An exoskeleton's foot is strapped to the wearer's boot. Beside the heel, on each side, we need a lug that holds the ends of the heel and instep straps.

The lug stands on a flat sole plate of aluminium 7075, 6 mm thick. Take as datum the plate's top and the lug's outer face. The plate has two 3.1 mm holes, 11 mm apart along the foot, 15 mm in from that face under the boot. The straps are 14 mm wide and are held by a 4 mm rivet, 51 mm above the plate. The boot's heel fills the space inside, so whatever lies under it must be thin.

The leg's frame carries the foot, but in a quick step the boot can snatch it upward by these straps. Allow 50 N upward on each lug. Mud, water and cleaning are normal. The same piece should serve both sides of both feet: 40 a year.

A bent angle does this with one flange under the boot and one beside it. I cut it from 1.5 mm stainless 304 and fold it once. That is thin enough to stand on, and it needs no coating in mud. The aluminium plate under it is less safe: where wet mud creeps between the two metals, the plate corrodes. So the lug's foot and its rivets are bedded in polyurethane sealant when they are fitted. The rivets are closed while it is still wet, so that it squeezes out thin, and the bead round the foot's edge stays on to keep water out.

It is 22 mm wide. The foot is 21 mm long, which leaves metal beyond the holes at 15 mm. The upright is 58 mm high, with a 4.1 mm eye 7 mm below its top. The holes lie symmetrically about the middle, so the piece turned round serves the other side.

The pull bends the foot about the rivet line. 50 N at 14.25 mm is 710 N mm. Between and beside the two holes, 15.8 mm of width remains, a modulus of 5.9 mm³, so the stress is about 120 MPa. 304 yields at a little over 200.

The upper corners are rounded to 8 mm, because they stand beside the ankle and under the straps. The bend has an inner radius of 1.5 mm, equal to the sheet.

The part in CadQuery (millimetres):

```python
"""Heel lug."""

import cadquery as cq

LUG_T, LUG_W, LUG_FOOT, LUG_RIVETS = 1.5, 22, 21, [(-5.5, 15), (5.5, 15)]
HEEL_LUGS = (-46, 37, 127, 58)
LUG_EYE, LUG_CORNER, EYE_D = 7, 8, 4.1

height = HEEL_LUGS[3]

angle = (
    cq.Workplane("YZ")
    .moveTo(2 * LUG_T, 0)
    .lineTo(LUG_FOOT, 0)
    .lineTo(LUG_FOOT, LUG_T)
    .lineTo(2 * LUG_T, LUG_T)
    .tangentArcPoint((LUG_T, 2 * LUG_T), relative=False)
    .lineTo(LUG_T, height)
    .lineTo(0, height)
    .lineTo(0, 2 * LUG_T)
    .tangentArcPoint((2 * LUG_T, 0), relative=False)
    .close()
    .extrude(LUG_W / 2, both=True)
    .edges("|Y")
    .edges(">Z")
    .fillet(LUG_CORNER)
)

# foot and rivets are bedded in sealant on the aluminium plate
rivets = cq.Workplane("XY").pushPoints(LUG_RIVETS).circle(3.1 / 2).extrude(LUG_T)
eye = cq.Workplane("XZ", origin=(0, 0, height - LUG_EYE)).circle(EYE_D / 2).extrude(-LUG_T)

result = angle.cut(rivets).cut(eye)
```
